The middle body of a servo motor holds the stator against 21 N m and passes some 185 W of heat to its end pieces and the air, at up to 120 C. From its rear face, the steel stator, 97 mm across and 76 mm long, must end 103 mm forward; the front end piece meets the body at 138.3 mm with a 95 mm spigot, the rear one at 0 with a 98 mm spigot, both 7 mm long with O-rings. Their M5 screws lie on a 120.6 mm circle at 56.5 degrees and each quarter turn in front, and on a 108 mm circle at 31, 149, 211 and 329 degrees behind, each end has a 3 mm dowel at radius 57 mm and 300 degrees, and 3/8 inch machine bolts on a 149.23 mm circle at 45 degrees need free space behind the front end piece. The yearly need is 3,000.

Nothing outside changes along the length, so I extrude the section in 6063-T6, saw it and bore it. It is 113 mm square with 18.5 mm recesses at the corners, which leave 10 mm of air beside each machine bolt. Four shallow grooves run along each face.

The bore steps down from rear to front: 98, 96.82 and 95 mm. One chucking from the rear therefore cuts both registers and the stator's seat on one axis, and the last step is the shoulder that stops the stator at 103 mm.

The seat is 0.18 mm smaller than the stator. Warmed to 180 C, the bore grows by about 0.35 mm and slides over. At 120 C some 0.07 mm of grip remains, enough to hold 21 N m without a key. Cold, the hoop stress averages 0.18/97 × 70,000 = 130 MPa. Tapered mouths lead the O-rings in.

The model, in build123d:

```python
"""Housing. z = 0 is the rear face."""

import math
from build123d import *

FLANGE_THICK = 12.7
FACE_SCREW_CIRCLE = 120.6
FACE_SCREW_ANGLE = 56.5
EDGE_BREAK = 0.3
BODY_SQUARE = 113
RECESS = 18.5
RECESS_ROOT = 9
BODY_EDGE = 0.8
GROOVE_WIDE = 1.6
GROOVE_PLACES = (-28.5, -21, 21, 28.5)
SEAM_AT = -151
HOUSING_LENGTH = -SEAM_AT - FLANGE_THICK
FRONT_REGISTER_D = 95
REAR_REGISTER_D = 98
REAR_REGISTER_DEEP = 9
O_RING_LEAD = 0.8
BODY_SCREW = 5
BODY_TAP_DRILL = 4.2
BODY_TAP_DEEP, BODY_DRILL_DEEP = 13, 16
REAR_SCREW_CIRCLE, REAR_SCREW_ANGLES = 108, (31, 149, 211, 329)
DOWEL_SEAT_D = 2.98
DOWEL_SEAT_DEEP = 7.5
DOWEL_DRILL, DOWEL_RADIUS, DOWEL_ANGLE = 2.8, 57, 300
STACK_D = 97
STACK_AT = -48
STACK_SHRINK = 0.18  # the aluminium housing keeps 0.07 of it at 120 C


def polar(radius, angle):
    return radius * math.cos(math.radians(angle)), radius * math.sin(math.radians(angle))


def slope(angle):
    return math.tan(math.radians(angle))


FACE_SCREWS = [polar(FACE_SCREW_CIRCLE / 2, FACE_SCREW_ANGLE + 90 * k) for k in range(4)]
REAR_SCREWS = [polar(REAR_SCREW_CIRCLE / 2, angle) for angle in REAR_SCREW_ANGLES]
DOWEL = polar(DOWEL_RADIUS, DOWEL_ANGLE)


def chamfered(corners):
    """The points of a half section whose corners are (r, z), or (r, z, chamfer)."""
    points = []
    for k, (r, z, *size) in enumerate(corners):
        if not any(size):
            points.append((r, z))
            continue
        for other in (corners[k - 1], corners[(k + 1) % len(corners)]):
            share = size[0] / math.dist((r, z), other[:2])
            points.append((r + (other[0] - r) * share, z + (other[1] - z) * share))
    return points


def half_section(corners):
    """The sketch that is revolved about z."""
    with BuildSketch(Plane.XZ) as section:
        with BuildLine():
            Polyline(*chamfered(corners), close=True)
        make_face()
    return section.sketch


def rounded_outline(corners, plane=Plane.XY):
    """A closed sketch through corners (x, y, radius)."""
    with BuildSketch(plane) as outline:
        with BuildLine():
            Polyline(*[corner[:2] for corner in corners], close=True)
        make_face()
        for x, y, radius in corners:
            if radius:
                fillet(outline.vertices().sort_by_distance((x, y, 0))[0], radius)
    return outline.sketch


def body_corners(inset=0.0, edge=BODY_EDGE):
    """The square with its four recessed corners, counter-clockwise."""
    half, ear = BODY_SQUARE / 2 - inset, BODY_SQUARE / 2 - RECESS - inset
    quarter, corners = [(half, ear, edge), (ear, ear, RECESS_ROOT + inset), (ear, half, edge)], []
    for _ in range(4):
        corners += quarter
        quarter = [(-y, x, radius) for x, y, radius in quarter]
    return corners


def drilled_section(d, deep, thread=0.0, thread_deep=0.0, point=140):
    """A blind hole down from z = 0 with its drill point, its thread at the major diameter and a chamfered mouth."""
    mouth = (thread or d) / 2
    steps = [(mouth, -thread_deep), (d / 2, -thread_deep)] if thread else []
    return half_section([(0, 0), (mouth + EDGE_BREAK, 0), (mouth, -EDGE_BREAK), *steps, (d / 2, -deep), (0, -deep - d / 2 / slope(point / 2))])


def blind_hole(*sizes, **more):
    with BuildPart() as hole:
        revolve(drilled_section(*sizes, **more), Axis.Z)
    return hole.part


def housing_bore():
    """From the rear face forward: rear register, stator seat, shoulder, front register."""
    seat_r, shoulder = (STACK_D - STACK_SHRINK) / 2, STACK_AT - SEAM_AT
    return [(REAR_REGISTER_D / 2 + O_RING_LEAD, 0), (REAR_REGISTER_D / 2, 2 * O_RING_LEAD), (REAR_REGISTER_D / 2, REAR_REGISTER_DEEP), (seat_r, REAR_REGISTER_DEEP + 2),
            (seat_r, shoulder), (FRONT_REGISTER_D / 2, shoulder), (FRONT_REGISTER_D / 2, HOUSING_LENGTH - 2 * O_RING_LEAD), (FRONT_REGISTER_D / 2 + O_RING_LEAD, HOUSING_LENGTH)]


def housing_section():
    # the outside of the extrusion
    with BuildSketch() as section:
        add(rounded_outline(body_corners()))
        with PolarLocations(BODY_SQUARE / 2, 4), Locations(*[(0, place) for place in GROOVE_PLACES]):
            Circle(GROOVE_WIDE / 2, mode=Mode.SUBTRACT)
    return section.sketch


with BuildPart() as housing:
    extrude(housing_section(), HOUSING_LENGTH, (0, 0, 1))
    revolve(half_section([(0, 0), *housing_bore(), (0, HOUSING_LENGTH)]), Axis.Z, mode=Mode.SUBTRACT)
    for face, screws in ((lambda at: Pos(*at, HOUSING_LENGTH), FACE_SCREWS), (lambda at: Pos(*at) * Rot(X=180), REAR_SCREWS)):
        with Locations(*map(face, screws)):
            add(blind_hole(BODY_TAP_DRILL, BODY_DRILL_DEEP, BODY_SCREW, BODY_TAP_DEEP), mode=Mode.SUBTRACT)
        with Locations(face(DOWEL)):
            add(blind_hole(DOWEL_DRILL, DOWEL_SEAT_DEEP + 0.6, DOWEL_SEAT_D, DOWEL_SEAT_DEEP), mode=Mode.SUBTRACT)

result = housing.part
```
